Base of a robotic mower's sensor head, which also covers the chassis's right side down to bumper height. Datum: the head's vertical axis; x back, y right, z up from the chassis lid.

- Lid: flat at z 0 from x -79 back and up to y 51, sloping down ahead of that, with screw bosses at (-68,-125), (-10,-125), driven from above. A chassis post at (15,84), its top at z 0, is screwed from below.
- Head wall: 235 mm across, lower edge z 14.5, round but for a 20 mm radius corner at front left.
- Cap, screwed from below at z 60: (-28,-100), (68,-70), (95,34), (-80,48).
- LiDAR feet, z 20: (-64,-102), (-89,-18), (-64,-18). Camera: (-77,-7), (-77,27).
- Computer board, z 18: (-18,±46), (72,±46). Its cover, x -41 to 81, y ±55, seals at z 30.6.
- Lid's socket at (-56,34): a 22 mm flange, 3 mm high, stands on the lid. Its 17 mm plug goes in from above.
- Edge guard, from below, z -144: (±40,98), (0,103).
- Chassis rim beside the column, top at z -36: out to y 83, bulging to y 93 between x -41 and 42.
- Screws: thread-forming, 4.2 mm for lid, post and cap, 2.9 mm for the rest.
- Sun; rain enters the head. 40,000 yearly.

Rain gets into this head, so the piece is a drained tray with one dry island. ASA keeps its colour in the sun, and injection moulding forms all the bosses at their different heights in one piece.

- The tray's floor is 3.5 mm thick and lies flat on the lid, but for its front 38 mm, which overhangs the lid's slope. At the right it runs over into a curved column, open toward the chassis, which carries water down and out.
- The column's foot keeps only a narrow ledge, for the edge guard's three screws. The rest is open as a drain.
- A thin wall rings the computer. It stops 1.4 mm under the cover, room for a squeezed foam gasket.
- Four hollow towers reach z 60, so the cap's screws go in from below and none shows on top.
- A ledge outside the head's left wall takes the two lid screws, which stay within reach once the head is closed.
- Short ribs inside the rim guide the head's wall on, 0.8 mm clear of it. None stands at the right, so the LiDAR, which fills a window in that wall, settles where it sits sideways.

The model, in CadQuery:

```python
"""Pedestal, in the mower's own axes: the brief's datum, the head's axis at the lid's top, lies at (214, 94, 208)."""

import math
import cadquery as cq

WALL = 3.5
RIB = 1.8
DRAFT, SHUT_OFF = 1, 3  # the lean of walls, and of edges along which the mould's halves shut on each other
COVE = 1
BOSS_D, PILOT_D, CLEAR_D, BOSS_H = 8.6, 3.3, 4.6, 13.5  # for 4.2 thread-forming screws
SMALL_BOSS_D = 6.2
SMALL_PILOT_D = 2.3
GASKET_GAP = 1.4
SIGNAL_HOLE = 16
HEAD_X, HEAD_Y, HEAD_R, HEAD_CORNER = 214, 94, 117.5, 20
HEAD_Z = 222.5
TRAY_Z, TRAY_EDGE, COLUMN_Z, COLUMN_EDGE = 208, 156, 64, 178
HEAD_POSTS, HEAD_POST_Z, HEAD_EAR = [(186, -6), (282, 24), (309, 128), (134, 142)], 268, (229, 178)
HEAD_FEET, HEAD_LEDGE = [(146, -31), (204, -31)], (138, 212, -38)
HEAD_CABLE = (158, 128)
LIDAR_FEET, CAMERA_FEET, OPTICS_Z = [(150, -8), (125, 76), (150, 76)], [(137, 87), (137, 121)], 228
CPU_Z = 226
CPU_SCREWS = [(196, 48), (286, 48), (196, 140), (286, 140)]
CPU_WALL = (173, 295, 39, 149, 5)
COOLER_Z = 238.6
GUARD_SCREWS = [(174, 192), (214, 197), (254, 192)]
RIM_Z = 172


def tan(degrees):
    return math.tan(math.radians(degrees))


def polar(r, degrees, about=(0, 0)):
    return about[0] + r * math.cos(math.radians(degrees)), about[1] + r * math.sin(math.radians(degrees))


def between(*outlines):
    """A solid with straight walls from one outline to the next."""
    return cq.Workplane(obj=cq.Solid.makeLoft(list(outlines), True))


def pegs(points, z0, z1, d, draft=DRAFT):
    """Round bosses or holes, d across at z0, that draw in toward z1."""
    height = abs(z1 - z0)
    peg = cq.Solid.makeCone(d / 2, d / 2 - height * tan(draft), height, cq.Vector(0, 0, 0), cq.Vector(0, 0, math.copysign(1, z1 - z0)))
    return cq.Workplane(origin=(0, 0, z0)).pushPoints(points).eachpoint(lambda loc: peg.moved(loc), True)


def holes(points, z0, z1, d):
    """Straight round holes."""
    return cq.Workplane(origin=(0, 0, z0)).pushPoints(points).circle(d / 2).extrude(z1 - z0)


def towers(points, z0, z1, depth=0, bore=9.4):
    """The outside of hollow screw towers whose closed end lies at z1, or the form that lies depth inside them."""
    return pegs(points, z1 - depth, z0 - 2 * depth, bore + 2 * 2 * (1 - depth / WALL), -0.6)


def deep_pilots(points, mouth, floor, d=PILOT_D):
    """Pilot holes that are too deep to go without draft."""
    return pegs(points, mouth, floor, d + 0.1, 0.6)


def head_outline(z, grow):
    """The head is round but for one corner."""
    r, corner, c = HEAD_R + grow, HEAD_CORNER + grow, HEAD_CORNER - HEAD_R
    return (
        cq.Workplane(origin=(HEAD_X, HEAD_Y, z))
        .moveTo(c, -r)
        .lineTo(0, -r)
        .threePointArc(polar(r, -45), (r, 0))
        .threePointArc(polar(r, 45), (0, r))
        .threePointArc(polar(r, 135), (-r, 0))
        .lineTo(-r, c)
        .threePointArc(polar(corner, 225, (c, c)), (c, -r))
        .close()
        .val()
    )


def pedestal_form(depth=0):
    grow = -0.7 - depth
    return between(
        head_outline(HEAD_Z + depth, grow),
        head_outline(COLUMN_Z + depth, grow - (HEAD_Z - COLUMN_Z) * tan(0.55)),
    )


def under_pedestal():
    """The pedestal is a shallow tray but for the column at its right."""
    edge = [(COLUMN_EDGE + (RIM_Z - z) * tan(SHUT_OFF), z) for z in (0, 186)]
    return (
        cq.Workplane("YZ", origin=(50, 0, 0))
        .polyline([(-80, 0), *edge, (TRAY_EDGE, TRAY_Z), (-80, TRAY_Z)])
        .close()
        .extrude(350)
    )


def cpu_outline(z, grow):
    x0, x1, y0, y1, r = CPU_WALL
    return (
        cq.Workplane(origin=((x0 + x1) / 2, (y0 + y1) / 2, z))
        .rect(x1 - x0 - 2 * r, y1 - y0 - 2 * r)
        .offset2D(r + grow)
        .val()
    )


floor = TRAY_Z + WALL
tray_block = cq.Workplane().box(400, TRAY_EDGE + 80, floor, centered=False).translate((0, -80, 0))
pedestal = pedestal_form().cut(under_pedestal()).cut(pedestal_form(WALL).cut(tray_block))

# towers for the cap; rain that enters the head leaves down the column, so a wall round the computer seals against its cover, whose underside is COOLER_Z
pedestal = pedestal.union(towers(HEAD_POSTS, TRAY_Z + 1, HEAD_POST_Z))
wall_top, wall_root = COOLER_Z - GASKET_GAP, floor - 1
half = 1 + (wall_top - wall_root) * tan(0.6)
cpu_wall = between(cpu_outline(wall_top, 1), cpu_outline(wall_root, half)).cut(
    between(cpu_outline(wall_top, -1), cpu_outline(wall_root, -half))
)
pedestal = pedestal.union(cpu_wall)

# coves round the tray's floor and the column's, but not along their free edges
tray_corners = cq.selectors.BoxSelector((0, -80, floor - 0.1), (400, TRAY_EDGE - 0.1, floor + 0.1))
column_corners = cq.selectors.BoxSelector(
    (0, COLUMN_EDGE + 10, COLUMN_Z + WALL - 0.1), (400, 300, COLUMN_Z + WALL + 0.1)
)
pedestal = pedestal.edges(tray_corners + column_corners).fillet(COVE)
pedestal = pedestal.cut(holes([(HEAD_X, HEAD_Y)], 50, 80, 195))

ear = (
    cq.Workplane(origin=(HEAD_EAR[0], 0, TRAY_Z))
    .polyline([(-16, TRAY_EDGE - 2), (16, TRAY_EDGE - 2), (6, HEAD_EAR[1] + 6), (-6, HEAD_EAR[1] + 6)])
    .close()
    .extrude(WALL)
    .edges("|Z and >Y")
    .fillet(5)
)
pedestal = pedestal.union(ear)

# a ledge by which it is screwed to the lid from above
(x0, x1, edge), side = HEAD_LEDGE, HEAD_Y - HEAD_R
ledge = (
    cq.Workplane("YZ", origin=(x0 - 2, 0, 0))
    .polyline([(edge, TRAY_Z), (side + 3.5, TRAY_Z), (side + 3.5, HEAD_Z), (side + 0.5, HEAD_Z), (side + 0.3, floor), (edge, floor)])
    .close()
    .extrude(x1 - x0 + 4)
    .edges(cq.selectors.NearestToPointSelector(((x0 + x1) / 2, side + 0.3, floor)))
    .fillet(COVE)
)
room_h = HEAD_Z + 5 - TRAY_Z
lean = room_h * tan(SHUT_OFF)
ledge_room = (
    cq.Workplane(origin=((x0 + x1) / 2, -50, TRAY_Z))
    .rect(x1 - x0, 100)
    .workplane(offset=room_h)
    .rect(x1 - x0 + 2 * lean, 100 + 2 * lean)
    .loft(ruled=True)
)
pedestal = pedestal.union(ledge.intersect(ledge_room))

# bosses for the ear's screw, the optics and the computing board
pedestal = (
    pedestal.union(pegs([HEAD_EAR], TRAY_Z + BOSS_H, floor - 1, BOSS_D, -DRAFT))
    .union(pegs(LIDAR_FEET + CAMERA_FEET, OPTICS_Z, floor - 1, SMALL_BOSS_D, -DRAFT))
    .union(pegs(CPU_SCREWS, CPU_Z, floor - 1, SMALL_BOSS_D, -DRAFT))
    .union(pegs(GUARD_SCREWS, COLUMN_Z + 9, COLUMN_Z + 1, SMALL_BOSS_D, -DRAFT))
)

# ribs, RIB thick at the tip and thicker toward the root
rib_l, rib_h = 12 - 3.6, HEAD_Z + 3 - (floor - 1)
lean = rib_h * tan(0.6)
rib = (
    cq.Workplane(origin=(HEAD_X + HEAD_R - (12 + 3.6) / 2, HEAD_Y, floor - 1))
    .rect(rib_l + 2 * lean, RIB + 2 * lean)
    .workplane(offset=rib_h)
    .rect(rib_l, RIB)
    .loft(ruled=True)
)
for a in (-85, -35, 8, 160):
    pedestal = pedestal.union(rib.rotate((HEAD_X, HEAD_Y, 0), (HEAD_X, HEAD_Y, 1), a))

pedestal = (
    pedestal.cut(towers(HEAD_POSTS, TRAY_Z, HEAD_POST_Z, WALL))
    .cut(holes(HEAD_POSTS, 250, 280, CLEAR_D))
    .cut(deep_pilots([HEAD_EAR], TRAY_Z, TRAY_Z + BOSS_H - 2))
    .cut(holes([HEAD_CABLE], 200, 215, SIGNAL_HOLE + 7))
    .cut(holes(HEAD_FEET, 200, 215, CLEAR_D))
    .cut(deep_pilots(LIDAR_FEET + CAMERA_FEET + CPU_SCREWS, OPTICS_Z, floor - 0.8, SMALL_PILOT_D))
    .cut(holes(GUARD_SCREWS, 60, 80, SMALL_PILOT_D))
)

result = pedestal
```
